Over the bristle roller of a robot vacuum sits a hood that forms the top of the suction chamber and rises and sinks with the floor, 5.5° up and 0.8° down. With the roller's axis as datum and x from the robot's centre plane, the roller is 38 mm across from x −67 to 76; the hood hinges in pairs of open saddles, 5.2 mm wide, at x −60 and 45, 50 mm behind and 13.5 above, and feeds a rubber sleeve 48 mm behind through a passage of 45 × 13.5 mm, centred at x −2.5 and 21.25 above. A gear case closes the end at x 76 with screws at 24 mm radius, 35° and 138.5° from rearward, a bearing cup, 10 mm across from x −77 to −68, must drop in from below, a hand-latched guard closes the underside, the drive reacts with 0.2 N m, and 120,000 are needed a year. The guard's latches hook on at x −70 and 76, 31 mm ahead of the axis and 1.6 above, and its rear tongues bear at x −60 and 45, 39 behind and 1.3 below. A rib of the chassis from x −3 to 63, 28.3 ahead and with its top 1.1 below, ends the sinking.

The chamber should follow the roller closely and still free it downward, so the hood is an arch on straight legs. Its inner radius is 20.5 mm, 1.5 mm clear of the bristles, with 2 mm walls.

PC-ABS is tough enough for the knocks that come through the guard. The piece is injection moulded along the upright. Only the passage and the end face with its screw pilots cross that pull, and one slide forms each. Overhanging ears and brackets are left open below along faces that lean 4°, so they need no slides.

The hinge pins are 4.8 mm across and moulded between two cheeks, so each is held at both ends. A slot with a round top, 10.4 mm wide at the axis, takes the bearing cup from below.

Between the cheeks, ahead of the pins, lie bars for the guard's rear tongues; in front are two ears for its latches. A lug in front rests on the chassis at the lowest position.

The model, in CadQuery:

```python
"""Roller hood. x runs from the robot's centre plane, y to the rear and z up from the floor; the roller's axis lies at y 4, z 19."""

import math
import cadquery as cq

DRAFT = 1.0
RIB_DRAFT = 0.6
SHUT_OFF = 4.0  # the lean of edges along which the halves of a mould shut on each other
THIN_CORNER_R = 0.9
SIDES = (1, -1)  # left, right
BIG, SMALL = 2.9, 2.2  # thread-forming screws
PILOT = {BIG: 2.3, SMALL: 1.7}
ROLLER_Y = 4.0
ROLLER_R = 19.0
ROLLER_X = (-67.0, 76.0)
HOOD_R, HOOD_T, HOOD_X0, HOOD_Z = 20.5, 2.0, -85.0, 14.1
FLOAT_Y = 54.0
FLOAT_Z = 32.5
FLOAT_X = (-60.0, 45.0)
FLOAT_R = 2.4
FLOAT_STOP_X = 30.0
FLOAT_STOP_Z = 19.0
THROAT_X, THROAT_Z, THROAT_END = (-25.0, 20.0), (33.5, 47.0), 52.0
CASE_SCREW_R, CASE_SCREW_ANGLES = 24.0, (35.0, 138.5)
IDLE_X, IDLE_R = (-77.0, -68.0), 5.0
LATCH_X = (-70.0, 76.0)
LATCH_Z, HOOK_Z = 20.5, 17.6
BAR_Y = (41.8, 44.2)
BAR_LOW = 15.4
HOOD_FRONT, HOOD_REAR = (ROLLER_Y + s * (HOOD_R + HOOD_T + 0.5) for s in (-1, 1))
CHEEK_FOOT, CHEEK_T = 43.7, 2.3
CHEEK = [(22, HOOD_Z - 2), (CHEEK_FOOT, HOOD_Z - 2), (CHEEK_FOOT, BAR_LOW),
         (CHEEK_FOOT + (FLOAT_Z - BAR_LOW) * math.tan(math.radians(SHUT_OFF)), FLOAT_Z, 1),
         (FLOAT_Y + 3.6, FLOAT_Z), (FLOAT_Y + 3.4, FLOAT_Z + 5, 2), (12, FLOAT_Z + 5)]
CHEEK_X, EAR_Z, EAR_Y = 5.6, (LATCH_Z - 4, LATCH_Z), (-29.6, -27.1)


def polar(r, angle, centre=(0, 0)):
    return centre[0] + r * math.cos(math.radians(angle)), centre[1] + r * math.sin(math.radians(angle))


def tan(angle):
    return math.tan(math.radians(angle))


def figure(*corners):
    """A closed outline through corners (x, y) or (x, y, radius)."""
    points = [c[:2] for c in corners]
    sketch = cq.Sketch().polygon(points + points[:1])
    for c in corners:
        if len(c) > 2 and c[2]:
            nearest = cq.selectors.NearestToPointSelector((c[0], c[1], 0))
            sketch = sketch.reset().vertices(nearest).fillet(c[2])
    return sketch.reset()


def span(middle, width):
    return middle - width / 2, middle + width / 2


def grown(pair, by):
    return pair[0] - by, pair[1] + by


def block(xs, ys, start, end, draft=DRAFT):
    """A block from start up to end, narrowing by the draft on the way."""
    return (
        cq.Workplane("XY", origin=(sum(xs) / 2, sum(ys) / 2, start))
        .rect(xs[1] - xs[0], ys[1] - ys[0])
        .extrude(end - start, taper=draft)
    )


def across(profile, x0, x1):
    """A (y, z) profile extruded from x0 to x1."""
    return cq.Workplane("YZ", origin=(x0, 0, 0)).placeSketch(profile).extrude(x1 - x0)


def web(body, x, thickness, wide_z, narrow_z, draft=RIB_DRAFT):
    """A drafted plate across x, cut from a body."""
    wide = thickness / 2
    narrow = wide - abs(narrow_z - wide_z) * tan(draft)
    slab = (
        cq.Workplane("XZ")
        .polyline([(x - wide, wide_z), (x + wide, wide_z), (x + narrow, narrow_z), (x - narrow, narrow_z)])
        .close()
        .extrude(200, both=True)
    )
    return body.intersect(slab)


def inside_corners(body, x=(-999, 999), y=(-999, 999), z=(-999, 999)):
    """The sharp, hollow edges of a body that lie within those bounds."""
    solid, corners = body.val(), []
    for edge in solid.Edges():
        points = [edge.positionAt(t).toTuple() for t in (0, 0.5, 1)]
        if not all(low <= v <= high for p in points for v, (low, high) in zip(p, (x, y, z))):
            continue
        faces = edge.ancestors(solid, "Face").Faces()
        if len(faces) == 2:
            middle = edge.positionAt(0.5)
            a, b = (face.normalAt(middle) for face in faces)
            # Beside a hollow edge there is material, beside a ridge there is none
            if math.degrees(a.getAngle(b)) > 30 and solid.isInside(middle + (a - b) * 0.01):
                corners.append(edge)
    return corners


def blend(body, radius, **bounds):
    """Rounds the inside corners of what is built so far."""
    return body.newObject(inside_corners(body, **bounds)).fillet(radius)


ROLLER_AXIS = (ROLLER_Y, ROLLER_R)


def shifted(places, by):
    return [(x + by[0], y + by[1]) for x, y in places]


def arch(r, x0, x1):
    """An arch over the roller, from x0 to x1, on drafted legs."""
    flare = (ROLLER_R - HOOD_Z) * tan(1.5)
    return (
        cq.Workplane("YZ", origin=(x0, 0, 0))
        .moveTo(ROLLER_Y + r, ROLLER_R)
        .threePointArc((ROLLER_Y, ROLLER_R + r), (ROLLER_Y - r, ROLLER_R))
        .lineTo(ROLLER_Y - r - flare, HOOD_Z)
        .lineTo(ROLLER_Y + r + flare, HOOD_Z)
        .close()
        .extrude(x1 - x0)
    )


CASE_SCREWS = [polar(CASE_SCREW_R, a) for a in CASE_SCREW_ANGLES]


def under(y, way, z, r=0):
    """The room under what juts from the hood's rim at y, up to z; the parting climbs its leaning side."""
    return figure((y - way * tan(SHUT_OFF), HOOD_Z - 1), (y + way * (z - HOOD_Z) * tan(SHUT_OFF), z, r), (y + way * 40, z), (y + way * 40, HOOD_Z - 1))


def roller_hood_blank():
    """The hood without the holes that run across the pull."""
    outer, end = HOOD_R + HOOD_T, ROLLER_X[1]
    body = arch(outer, HOOD_X0, end).intersect(block((HOOD_X0, 99), (-40, 40), HOOD_Z, 50))

    # The throat, on a wall that runs down to the rim, and the cheeks of the rear brackets
    low, high = grown(THROAT_Z, HOOD_T)
    neck = figure((-2, HOOD_Z), (THROAT_END, HOOD_Z), (THROAT_END, low), (THROAT_END - 0.2, high), (-1.4, high))
    width = THROAT_X[1] - THROAT_X[0] + 2 * HOOD_T + 0.5
    body = body.union(web(across(neck, *grown(THROAT_X, 10)), sum(THROAT_X) / 2, width, HOOD_Z, high))
    for x in FLOAT_X:
        for s in SIDES:
            middle = x + s * CHEEK_X
            cheek = across(figure(*CHEEK), middle - CHEEK_T, middle + CHEEK_T)
            body = body.union(web(cheek, middle, CHEEK_T, HOOD_Z, 40))
    body = blend(body, THIN_CORNER_R)
    body = body.cut(across(under(HOOD_REAR + 0.1, 1, low, THIN_CORNER_R), *grown(THROAT_X, 5)))
    for y, z in shifted(CASE_SCREWS, ROLLER_AXIS):
        boss = figure((y - 2.5, ROLLER_R), (y + 2.5, ROLLER_R), (y + 2.3, z + 2.3, 2.2), (y - 2.3, z + 2.3, 2.2))
        body = body.union(across(boss, end - 9, end).intersect(block((end - 8, 99), (-40, 40), HOOD_Z, 50)))

    # Rear brackets with the trunnions and the bars that the guard's tongues lie on
    for x in FLOAT_X:
        trunnion = cq.Workplane("YZ", origin=(x - CHEEK_X, FLOAT_Y, FLOAT_Z)).circle(FLOAT_R).extrude(2 * CHEEK_X)
        body = (
            body.cut(across(under(HOOD_REAR, 1, BAR_LOW), *span(x, 3 * CHEEK_X)))
            .union(trunnion)
            .union(block(span(x, 2 * CHEEK_X), (BAR_Y[0], CHEEK_FOOT), BAR_LOW, HOOK_Z))
        )

    # Front ears for the latches, and the lug that rests on the chassis
    root = ROLLER_Y - HOOD_R - 1
    for x in LATCH_X:
        near, bend, far = x - 9.4, x - 7, x + 5
        ear = block((near, bend), (EAR_Y[0], root), HOOD_Z, EAR_Z[1]).union(block((near, far), EAR_Y, HOOD_Z, EAR_Z[1]))
        body = body.union(ear).cut(across(under(HOOD_FRONT, -1, EAR_Z[0]), *span(x, 30)))
    body = body.union(block(span(FLOAT_STOP_X, 12), (-26, root), HOOD_Z, FLOAT_STOP_Z + 2.5))
    body = body.cut(across(under(HOOD_FRONT, -1, FLOAT_STOP_Z), *span(FLOAT_STOP_X, 20)))

    # The room for the roller, the ramp to the throat, and the cradle of the idle end
    body = body.cut(arch(HOOD_R, HOOD_X0, end).intersect(block((HOOD_X0 + HOOD_T, 99), (-40, 40), HOOD_Z, 50)))
    cradle = IDLE_X[0] + 2.6
    body = body.union(web(arch(HOOD_R + 1, cradle - 2, cradle + 2), cradle, 2.0, 42, HOOD_Z))
    body = blend(body, THIN_CORNER_R, x=(HOOD_X0, cradle + 2), y=span(ROLLER_Y, 2 * HOOD_R + 1))
    ramp = (
        block(THROAT_X, (0.2, HOOD_REAR - HOOD_T), HOOD_Z, THROAT_Z[1] - 0.5, RIB_DRAFT)
        .edges()
        .filter(lambda e: e.Center().z > HOOD_Z + 1 and e.Center().y < HOOD_REAR - HOOD_T - 1)
        .fillet(THIN_CORNER_R)
    )
    slot = figure((ROLLER_Y - IDLE_R - 0.3, HOOD_Z - 1), (ROLLER_Y + IDLE_R + 0.3, HOOD_Z - 1),
                  (ROLLER_Y + IDLE_R + 0.1, ROLLER_R + IDLE_R + 0.1, IDLE_R), (ROLLER_Y - IDLE_R - 0.1, ROLLER_R + IDLE_R + 0.1, IDLE_R))
    return body.cut(ramp).cut(across(slot, cradle - 2, cradle + 2))


def throat():
    opening = cq.Sketch().rect(THROAT_X[1] - THROAT_X[0], THROAT_Z[1] - THROAT_Z[0]).vertices().fillet(1).reset()
    return (
        cq.Workplane("XZ", origin=(sum(THROAT_X) / 2, THROAT_END, sum(THROAT_Z) / 2))
        .placeSketch(opening)
        .extrude(THROAT_END - HOOD_REAR + 2 * HOOD_T, taper=RIB_DRAFT)
    )


def case_pilots():
    return (
        cq.Workplane("YZ", origin=(ROLLER_X[1], 0, 0))
        .pushPoints(shifted(CASE_SCREWS, ROLLER_AXIS))
        .circle(PILOT[SMALL] / 2)
        .extrude(-6.4)
    )


result = roller_hood_blank().cut(throat()).cut(case_pilots())
```
